- Front half of the shoulder housing on a toy robot's left arm.
- Datum: x left from the middle, y backward, z up from the floor. The halves meet at y = 0.
- Back half: 2.6 × 8 screws from behind at (x, z) = (65, 251.8) and (65, 294.3), 4.8 mm of thread for this part, with sockets of 4.76 mm, 1.2 deep.
- Shoulder peg on the axis z = 263: 14.1 mm round up to x = 49.6, then a flange to x = 52, 17 mm high, reaching y = ±9.5. No play in turning; 300 N mm at most.
- Upper arm: its axis passes (67.3, 215) and leans 4.5°, foot outward. Measured up that axis: neck 20 mm, ring 20 × 1.5 at 24.3, flange 22.2 mm from 25.4 to 27.2, then a lug 4 mm thick, pointing back, to 29.4. It turns 90° each way.
- Silver insert: centred on x = 65, z 247 to 293.5, up to 15.8 wide; pegs 2.4 mm at z = 259 and 280.5.
- The torso ends at x = 46. 100,000 a year.

Two joints have to be trapped as the housing closes, so this half holds half of each seat. ABS, injection moulded with 1.9 mm walls, gives the gloss and takes the screws; the pull is along y.

For the peg there is a half-round of 14.2 mm and a pocket of four ribs. Their draft of 0.6° narrows the pocket until it closes on the flange's corners, so the arm can't rattle.

For the upper arm a lip of 20.3 mm goes round the neck, with a chamber of 22.5 mm above it. The lip holds the flange in, and the chamber squeezes the 23 mm ring, whose friction keeps the pose. A rib across the chamber, 2 mm in front of the axis, meets the 4 mm lug after 90° either way.

Outside, a recess with 0.15 mm of play takes the insert, with two holes for its pegs and a floor about 1.8 mm thick. Two cored bosses with spigots take the screws.

Left solid, two places would be far thicker than 1.9 mm and leave sink marks in the gloss: the rim along both long sides of the recess, 4 to 5 mm, and the lower catch on the outer side, 4.5 mm deep. So the hollow rises into each side of the rim as a groove, from z = 252 to 291, ending 1.9 mm under the face. The groove is 1 to 2 mm wide at its mouth and lies against the side wall, which keeps its 1.9 mm; midway across the rim it would hook over that wall and couldn't draw. Toward the recess it leaves 0.9 to 1.3 mm, enough to frame the insert. The rim's four corners, past the grooves' ends, stay solid; look for sink there on the first mouldings. The catch has a pocket from the parting, 2.6 mm deep, that leaves walls of about 1.9 mm. The collar round the chamber is about 3.3 mm, which ABS still takes.

The model, in build123d:

```python
"""Left pod front."""

import functools
import math
from collections import namedtuple
from build123d import *

WALL = 1.9
DRAFT, LEAN, RIB_DRAFT = 1.5, 2.5, 0.6  # degrees: end faces, side walls, ribs and bosses
PLAY = 0.15  # a side, between mouldings
PILOT_D = 2.15
CLEAR_D = 2.9
BOSS_D = 5.0
WELL_D = 5.5
WELL_WALL = 1.3
SPIGOT_D, SPIGOT_H, WELL_FLOOR = 4.6, 1.2, 3.2
DOWEL_D = 2.4
SHOULDER, POD_X = (0, 263), 65
ELBOW_X = 67.3
ELBOW_Z = 215
SPLAY = 4.5
RING_D = 20
RING_SEAT = 22.5
JOURNAL_SEAT = 14.2
PEG_FLANGE_X = (49.6, 52)
PEG_FLANGE = (19, 17)
POD_SCREWS = [(POD_X, 251.8), (POD_X, 294.3)]
ARM_D = 28.5
COLLAR_Z = 21
FRONT, BACK, LEFT, RIGHT, UP, DOWN = (Vector(v) for v in ((0, -1, 0), (0, 1, 0), (1, 0, 0), (-1, 0, 0), (0, 0, 1), (0, 0, -1)))
Half = namedtuple("Half", "way skin room openings pegs base", defaults=((), (), 0))  # outer body, its hollow, holes from within, pins past the parting


def tan(degrees):
    return math.tan(math.radians(degrees))


def polar(centre, radius, degrees):
    return centre[0] + radius * math.cos(math.radians(degrees)), centre[1] + radius * math.sin(math.radians(degrees))


def spot(way, u, v, w):
    return Vector(way.X * w, u, v) if way.X else Vector(u, way.Y * w, v) if way.Y else Vector(u, v, way.Z * w)


def both(side, centre=0):
    """A symmetric outline from its one side."""
    return [(centre + u, v) for u, v in side] + [(centre - u, v) for u, v in side[::-1] if u]


def oblong(u0, u1, v0, v1):
    return [(u0, v0), (u1, v0), (u1, v1), (u0, v1)]


def stroke(a, b, width):
    way = math.degrees(math.atan2(b[1] - a[1], b[0] - a[0]))
    return [polar(p, width / 2, way + turn) for p, turn in ((a, -90), (b, -90), (b, 90), (a, 90))]


def slope(w, u=0, per_u=0, v=0, per_v=0):
    """A slanted level: w at (u, v)."""
    return lambda a, b: w + (a - u) * per_u + (b - v) * per_v


def inset(outline, by):
    sense = math.copysign(1, sum(a[0] * b[1] - a[1] * b[0] for a, b in zip(outline, outline[1:] + outline[:1])))
    normals = [(sense * (a[1] - b[1]) / math.dist(a, b), sense * (b[0] - a[0]) / math.dist(a, b)) for a, b in zip(outline, outline[1:] + outline[:1])]
    return [tuple(p[k] + by * (m[k] + n[k]) / (1 + m[0] * n[0] + m[1] * n[1]) for k in (0, 1)) for p, m, n in zip(outline, normals[-1:] + normals, normals)]


def blends(lengths, radii):
    """A polygon as straights and rounded corners; each point is (side, share of that side)."""
    count, shares, out = len(lengths), [], []
    for k, length in enumerate(lengths):
        a, b = (min(r / length, 1) for r in (radii[k], radii[(k + 1) % len(radii)]))
        shares.append((a / (a + b),) * 2 if a + b > 0.85 else (a, 1 - b))
    for k, (a, b) in enumerate(shares):
        if radii[k]:
            out.append([((k - 1) % count, shares[k - 1][1]), (k, 0), (k, a)])
        if b > a:
            out.append([(k, a), (k, b)])
    return out


def hull(net, across, along, seam=False):
    """The solid round a cage of rows of points, its corners blended; with seam, the rows are open toward a flat parting."""
    count = len(net[0])
    columns = (0, count - 1) if seam else range(count)
    us = blends([sum((row[(j + 1) % count] - row[j]).length for row in net) / len(net) for j in range(count - seam)], across)
    vs = blends([sum((b[j] - a[j]).length for j in columns) / len(columns) for a, b in zip(net, net[1:])], along)

    @functools.cache
    def at(v, u):
        a, b = (row[u[0]] * (1 - u[1]) + row[(u[0] + 1) % count] * u[1] for row in net[v[0]:v[0] + 2])
        return a * (1 - v[1]) + b * v[1]

    def edge(points):
        return Edge.make_line(*points) if len(points) == 2 else Edge.make_bezier(*points)

    faces = []
    for sv in vs:
        for su in us:
            p = [[at(v, u) for u in su] for v in sv]
            flat = len(su) == len(sv) == 2 and abs((p[0][1] - p[0][0]).cross(p[1][0] - p[0][0]).normalized().dot(p[1][1] - p[0][0])) < 1e-8
            faces.append(Face(Wire.make_polygon(p[0] + p[1][::-1])) if flat else Face.make_bezier_surface(p))
    ends = [[edge([at(v, us[0][0]), at(v, us[-1][-1])])] if seam else [] for v in (vs[0][0], vs[-1][-1])]
    faces += [Face(Wire([edge([at(v, u) for u in su]) for su in us] + end)) for v, end in zip((vs[0][0], vs[-1][-1]), ends)]
    if seam:
        faces.append(Face(Wire([edge([at(v, u) for v in sv]) for u in (us[0][0], us[-1][-1]) for sv in vs] + ends[0] + ends[1])))
    return Solid(Shell(faces))


def hollowed(rows, wall):
    """The rows of the room inside a body."""
    curves = [[(r[0], sign * r[k]) for r in rows] for k, sign in ((1, -1), (2, 1), (3, 1))]

    def reach(curve, v):
        v = min(max(v, curve[0][0]), curve[-1][0])
        return next(a[1] + (b[1] - a[1]) * (v - a[0]) / (b[0] - a[0]) for a, b in zip(curve, curve[1:]) if v <= b[0])

    out = []
    for k, r in enumerate(rows):
        if 0 < k < len(rows) - 1:
            angles = [[math.atan2(c[i + 1][1] - c[i][1], c[i + 1][0] - c[i][0]) for i in (k - 1, k)] for c in curves]
            v = r[0] + max((wall * math.sin((a + b) / 2) / math.cos((a - b) / 2) for a, b in angles), key=abs)
            if not out[-1][0] + 0.3 < v < rows[-1][0] - wall - 0.3:
                continue
        else:
            v = r[0] + (-wall if k else wall)
        u0, u1, depth = (min(reach(c, v + wall * math.sin(t / 8)) - wall * math.cos(t / 8) for t in range(-12, 13)) for c in curves)
        cuts = [tuple(max(min(c - wall / 2, most), 0.4) for c in pair) for pair, most in ((r[4], (u0 + u1) * 0.9 - min(r[4]) * 0.9 if r[4][0] != r[4][1] else (u0 + u1) * 0.45), (r[5], depth * 0.85))]
        out.append((v, -u0, u1, depth, *cuts, r[6]))
    return out


def swell(way, rows, corners=(2, 2), wall=0, ends=(DRAFT, DRAFT)):
    """Half a body through rows (v, u0, u1, depth, corner cut across, corner cut in depth, blend); a cut may be a pair. With wall: the room inside."""
    rows = [(*r[:4], *(c if isinstance(c, tuple) else (c, c) for c in r[4:6]), r[6] if len(r) > 6 else 0) for r in rows]
    rows, net = hollowed(rows, wall) if wall else rows, []
    for k, (v, u0, u1, depth, cu, cw, _) in enumerate(rows):
        rise = tan(ends[0]) if k == 0 else -tan(ends[1]) if k == len(rows) - 1 else 0
        side = [(depth - c) * tan(LEAN) for c in cw]
        line = [(u0, -1 if wall else 0), (u0 + side[0], depth - cw[0]), (u0 + side[0] + cu[0], depth), (u1 - side[1] - cu[1], depth), (u1 - side[1], depth - cw[1]), (u1, -1 if wall else 0)]
        if line[3][0] - line[2][0] < 0.4:
            squeeze = (line[4][0] - line[1][0] - 0.4) / sum(cu)
            line[2:4] = (line[1][0] + cu[0] * squeeze, depth), (line[4][0] - cu[1] * squeeze, depth)
        net.append([spot(way, u, v + rise * w, w) for u, w in line])
    return hull(net, [0, *corners, *corners[::-1], 0], [0, *(r[6] for r in rows[1:-1]), 0], seam=True)


def centred(rows, centre=0):
    """Rows (v, half width, ...) of a symmetric body."""
    return [(r[0], centre - r[1], centre + r[1], *r[2:]) for r in rows]


def stack(way, levels, corner=0, edge=0, wall=0, draft=DRAFT):
    """A body through levels (w, outline, blend) along the pull; a number for an outline sets the last one in by so much. With wall: the room inside."""
    net, blend, drop = [], [], 0
    for k, (w, shape, *r) in enumerate(levels):
        outline = shape if isinstance(shape, list) else inset(outline, shape)
        level = w if callable(w) else slope(w)
        height = sum(level(*p) for p in outline) / len(outline)
        foot = height if k == 0 else foot
        drop = 0 if not wall else wall if k else 1
        points = inset(outline, 0.9 * wall + (height - foot) * tan(draft))
        net.append([spot(way, *p, level(*p) - drop) for p in points])
        blend.append(r[0] if r else 0)
    if edge and not wall:
        net.append([spot(way, *p, level(*p)) for p in inset(points, edge)])
        blend[-1:] = edge * 1.5, 0
    return hull(net, list(corner) if isinstance(corner, (list, tuple)) else [corner] * len(outline), blend)


def slab(way, outline, w0, w1, corner=0, edge=0, draft=DRAFT):
    return stack(way, [(w0, outline), (w1, 0)], corner, edge, draft=draft)


def rib(way, u0, u1, v0, v1, w0=-2, w1=40):
    """A rib that stands on the inside of a shell and ends at w0."""
    return slab(way, oblong(u0, u1, v0, v1), w0, w1, draft=-RIB_DRAFT)


def post(way, at, d, w0, w1, draft=0):
    """A round along the pull, of diameter d at w0; it narrows toward w1 by the draft."""
    plane = Plane(spot(way, *at, w0), z_dir=way * math.copysign(1, w1 - w0))
    return Solid.make_cone(d / 2, d / 2 - abs(w1 - w0) * tan(draft), abs(w1 - w0), plane) if draft else Solid.make_cylinder(d / 2, abs(w1 - w0), plane)


def turned(way, at, profile):
    """A round along the pull from its profile of (radius, w)."""
    face = Face(Wire.make_polygon([spot(way, at[0] + r, at[1], w) for r, w in profile]))
    return Solid.revolve(face, 360, Axis(spot(way, *at, 0), way))


def stud(way, at, d, w0, w1, edge=0.6):
    """A button with a rounded edge."""
    r, point = d / 2, lambda a, w: spot(way, at[0] + a, at[1], w)
    line = Wire.make_polygon([point(r - edge, w1), point(0, w1), point(0, w0), point(r + (w1 - w0) * tan(DRAFT), w0), point(r, w1 - edge)], close=False)
    arc = Edge.make_three_point_arc(point(r, w1 - edge), point(r - 0.3 * edge, w1 - 0.3 * edge), point(r - edge, w1))
    return Solid.revolve(Face(Wire([*line.edges(), arc])), 360, Axis(point(0, 0), way))


def lathed(way, axis, at, profile):
    """The half on that side of a round whose axis lies in the parting; profile: (radius, place along the axis)."""
    centre, out = spot(way, *at, 0), axis.cross(way)
    face = Face(Wire.make_polygon([centre + out * r + axis * t for r, t in profile]))
    return Solid.revolve(face, -180, Axis(centre, axis))


def seat(way, at, d, axis, t0, t1):
    """A half-round notch across the parting."""
    return Solid.make_cylinder(d / 2, t1 - t0, Plane(spot(way, *at, 0) + axis * t0, x_dir=way * -1, z_dir=axis))


def raised(body, way, outlines, height, w0, corner=0.6):
    """Plates that follow the body's skin."""
    lifted = body.translate(way * height)
    return [s for o in outlines for s in (slab(way, o, w0, 70, corner, draft=0) & lifted).solids()]


def bosses(way, places, pilot=PILOT_D):
    """Screw bosses, cored down to the wall."""
    return [turned(way, p, [(pilot / 2 + 0.03, -2), (BOSS_D / 2, -2), (BOSS_D / 2 + 0.43, 40), (pilot / 2 - 0.4, 40)]) for p in places]


def spigots(way, places, pilot=PILOT_D):
    return [turned(way, p, [(pilot / 2 + 0.04, 0.5), (pilot / 2 + 0.06, -SPIGOT_H), (SPIGOT_D / 2 - 0.25, -SPIGOT_H), (SPIGOT_D / 2, 0.25 - SPIGOT_H), (SPIGOT_D / 2, 0.5)]) for p in places]


def wells(way, places, floor=WELL_FLOOR):
    return [post(way, p, WELL_D, floor, 45, -RIB_DRAFT) for p in places]


def well_walls(way, places):
    return [post(way, p, WELL_D + 2 * WELL_WALL, -2, 45, -RIB_DRAFT) for p in places]


def screw_holes(way, places, floor=WELL_FLOOR, clear=CLEAR_D):
    """A socket for the spigot, and the hole for the shank."""
    r = SPIGOT_D / 2 + 0.08
    return [turned(way, p, [(0, -0.5), (r, -0.5), (r, SPIGOT_H), (clear / 2, SPIGOT_H), (clear / 2, floor + 0.2), (0, floor + 0.2)]) for p in places]


def cut(shapes):
    add(shapes, mode=Mode.SUBTRACT)


@functools.cache
def moulded(form, *args):
    """The piece from its outer body, hollow, openings and pins."""
    half = form(*args)
    with BuildPart() as piece:
        add(half.skin)
        cut([*half.room.solids(), *half.openings])
        if half.pegs:
            add(list(half.pegs))
    return piece.part.clean()


POD = [(243.5, 7.5, 0, (21.5, 0.8, 1.5), (23.5, 0.8, 1.5)), (262, 13, 12, (22.5, 1.2, 2), (26, 1.2, 2)), (279, 13.3, 10, (21, 1.2, 2), (26, 1.2, 2)),
       (294.5, 10.5, 0, (17.3, 1.2, 2), (25.8, 1.2, 2)), (295.5, 9.6, 0, (17, 1.2, 2), (25.6, 1.2, 2)), (300.5, 8, 1.2, (15, 1, 2), (25, 1, 2)), (303.3, 6.8, 0, (6, 1, 1), (15, 1, 1))]
POD_WING = [(0, [(56, 243), (77, 242.5), (85.5, 251), (86.5, 261), (79, 273), (56, 273)]), (13, 0), (19, [(56.5, 244), (76, 244), (82, 251.5), (83, 260), (77, 270), (56.5, 271)])]
POD_ROOT = [(0, oblong(47, 62, 241.5, 279)), (14, 0)]
INSERT = both([(4.2, 247), (7.4, 262), (7.9, 277), (4.8, 293.5)], POD_X)
INSERT_SEAT = slope(16.8, v=270, per_v=-0.1)
INSERT_BACKING = both([(7, 243.5), (9.5, 252), (6.3, 252), (8.4, 262), (9.1, 277), (6.7, 291), (9.5, 291), (7.7, 297)], POD_X)  # waisted, so that the hollow rises into the recess's rim as two grooves
INSERT_PEGS = [(POD_X, 259), (POD_X, 280.5)]
POD_NOZZLES = [((78, 259.5), 4.6, 20.5), ((76.5, 252), 5.6, 21)]  # place, diameter, height
ARM_FRAME = Pos(ELBOW_X, 0, ELBOW_Z) * Rot(0, -SPLAY, 0)
SWIVEL_LUG, FLANGE_Z = 2, (25.4, 27.2)


@functools.cache
def pod_half(way):
    way, r = Vector(way), RING_SEAT / 2
    rows = centred([(z, half, *(front if way == FRONT else back), blend) for z, half, blend, front, back in POD], POD_X)
    wing = POD_WING if way == FRONT else [POD_WING[0], (18, 0), (22, POD_WING[2][1])]
    with BuildPart() as skin:
        add([main := swell(way, rows, (1, 1)), stack(way, wing, 1, 0.8), stack(way, POD_ROOT, 1, 0.8),
             lathed(way, UP, (0, 0), [(0, COLLAR_Z - 0.5), (ARM_D / 2 + 0.1, COLLAR_Z + 0.3), (ARM_D / 2 + 0.5, COLLAR_Z + 12), (0, COLLAR_Z + 13)]).moved(ARM_FRAME),
             slab(way, [(76, 270), (81, 272), (80.5, 278), (76, 281)], 0, 2.5), slab(way, [(76, 238.5), (79.5, 238.5), (86.3, 248), (86, 254), (76, 254)], 0, 4.5)])  # with the two catches
        if way == FRONT:
            add([stud(way, at, d, 15, top) for at, d, top in POD_NOZZLES])
            cut([slab(way, inset(INSERT, -PLAY), INSERT_SEAT, 30, 2, draft=-DRAFT), *[post(way, at, d - 2.6, top - 0.6, 22) for at, d, top in POD_NOZZLES]])
        else:
            add(raised(main, way, [both([(4.5, 246), (9.6, 262), (9.8, 279), (5.3, 299.5)], POD_X)], 1, 10))  # back plate
            add(raised(main, way, [stroke((POD_X + a, z), (POD_X + b, z + h), 2) for a, z, b, h in ((-3, 259, 3, 5), (4, 267, -4, 12), (-3, 283, 3, 4))], 1.8, 10))
            cut(wells(way, POD_SCREWS))
    with BuildPart() as room:  # the hollow, with its ribs and bosses
        add([swell(way, rows, (1, 1), WALL), stack(way, wing, 1, wall=WALL), stack(way, POD_ROOT, 1, wall=WALL), lathed(way, UP, (0, 0), [(0, COLLAR_Z + 1.3), (r, COLLAR_Z + 2), (r, COLLAR_Z + 11), (0, COLLAR_Z + 12)]).moved(ARM_FRAME)])
        (x0, x1), z, high = PEG_FLANGE_X, SHOULDER[1], PEG_FLANGE[1] / 2
        mouth = (PEG_FLANGE[0] / 2 + 1) * tan(RIB_DRAFT)  # the drafted walls close on the flange's corners without play
        walls = [*[rib(way, *span, z - high - 1, z + high + 1) for span in ((x0 - 1.6, x0 - mouth), (x1 + mouth, x1 + 1.7))],
                 *[rib(way, 46, x1 + 1, z + s * (high + mouth), z + s * (high + 1.5)) for s in (-1, 1)]]  # pocket of the peg's flange
        if way == FRONT:
            walls += [slab(way, INSERT_BACKING, lambda u, v: INSERT_SEAT(u, v) - 1.8, 30, 0.6, draft=-DRAFT), rib(way, -14, 14, FLANGE_Z[1] + 0.65, FLANGE_Z[1] + 2, SWIVEL_LUG).moved(ARM_FRAME)]  # floor of the recess, swivel stop
        cut(walls + (bosses if way == FRONT else well_walls)(way, POD_SCREWS))
    openings = [seat(way, (0, SHOULDER[1]), JOURNAL_SEAT, LEFT, 46, PEG_FLANGE_X[0] + 0.5), seat(way, (0, 0), RING_D + 0.3, UP, COLLAR_Z - 1, COLLAR_Z + 3).moved(ARM_FRAME),
                slab(way, [(78.6, 240.6), (84.3, 248.6), (83.4, 253), (78.6, 249)], -1, 4.5 - WALL, 0.6)]  # with the pocket of the lower catch
    if way == FRONT:
        return Half(way, skin.part, room.part, openings + [post(way, p, DOWEL_D + 0.2, 12.5, 19.5, RIB_DRAFT) for p in INSERT_PEGS], spigots(way, POD_SCREWS))
    return Half(way, skin.part, room.part, openings + screw_holes(way, POD_SCREWS))


result = moulded(pod_half, FRONT)
```
